Please design the hinge pin for a finger's outer joint in a prosthetic hand. Measure from the finger's mid-plane. The outer link sits in the middle, 5 mm wide, with a 2.23 mm hole; a slot 1.7 mm wide, and 2.6 mm toward the finger's back, splits it there into two cheeks; it swings about 90 degrees. The fork of the inner link stands on both sides, from 2.6 to 4.3 mm, with 2.18 mm holes.

A nylon sleeve covers the fork. Its walls start at 4.55 mm on each side and have 2.3 mm holes, and the pin should keep the sleeve from sliding off. On one side the sleeve has a round recess, 4 mm across, with its floor at 6 mm; the sleeve's outside there is at 7.5 mm on the index finger, but only 6.4 mm on the little finger. In the worst grip the joint carries about 840 N. Sweat gets here, and the pin stays in view. We use 400 a year.

The holes settle the diameter: at 2.2 mm the pin presses into the fork by 0.02 mm and runs in the outer link with 0.03 mm of play. Nothing else is needed to hold it.

I turn it from 303 stainless, which machines easily. Its sulphur lets sweat pit it sooner than 304, so it is passivated and goes to a sweat test. Below the head it is 11.5 mm long. It ends 5.5 mm beyond the mid-plane, so it reaches about 1 mm into the sleeve's far wall and holds the sleeve on both sides. The head, 3.6 mm across and 0.8 mm thick, lies in the recess and stops the pin at the right depth. On the little finger it stands about 0.4 mm proud of the sleeve. A small chamfer leads the other end through the holes.

In double shear, 840 N gives 840 / (2 × 3.8) = 110 MPa. Bending is the harder case. If the cheeks and the fork bear evenly, each 420 N has a lever of 1.78 mm, and 420 × 1.78 / 1.05 = 710 MPa, where 303 yields at about 240 MPa soft and 400 MPa cold-drawn. It falls the nearer the gaps the links bear, but I can't count on that: in 303 the pin is too weak for the worst grip and may stay bent. It must be made of 17-4PH stainless, hardened to H900, which yields at about 1,170 MPa. That pin goes to the sweat test too, and to a load test at 840 N before a batch is turned.

CAD program (build123d, mm):

```python
"""Joint pin, along z. The underside of its head is z = 0, 6 mm from the finger's mid-plane, which lies at z = -6."""

from build123d import *

LEAD_IN = 0.3
PIN_D = 2.2
PIN_HEAD_D, PIN_HEAD_T, PIN_HEAD_AT = 3.6, 0.8, 6


def spot(place, *at):
    return (place * Pos(*at)).position


def way(place, *along):
    return spot(place, *along) - place.position


def outline(points, radius=0):
    area = sum(a[0] * b[1] - a[1] * b[0] for a, b in zip(points, [*points[1:], points[0]]))
    with BuildSketch() as sketch:
        Polygon(*(points if area > 0 else points[::-1]), align=None)
        if radius:
            fillet(sketch.vertices(), radius)
    return sketch.sketch


def turn(profile, mode=Mode.ADD, on=Location()):
    """Revolves a profile of (diameter, z) about z."""
    revolve(on * (Plane.XZ * outline([(d / 2, z) for d, z in profile])), Axis(on.position, way(on, 0, 0, 1)), mode=mode)


def headed_profile(d, length, head_d=PIN_HEAD_D, head_t=PIN_HEAD_T):
    return [(0, -length), (d - 2 * LEAD_IN, -length), (d, LEAD_IN - length), (d, 0), (head_d, 0), (head_d, head_t - 0.2), (head_d - 0.4, head_t), (0, head_t)]


JOINT_PIN_PROFILE = headed_profile(PIN_D, 2 * PIN_HEAD_AT - 0.5)
profile = JOINT_PIN_PROFILE

with BuildPart() as piece:
    turn(profile)

result = piece.part
```
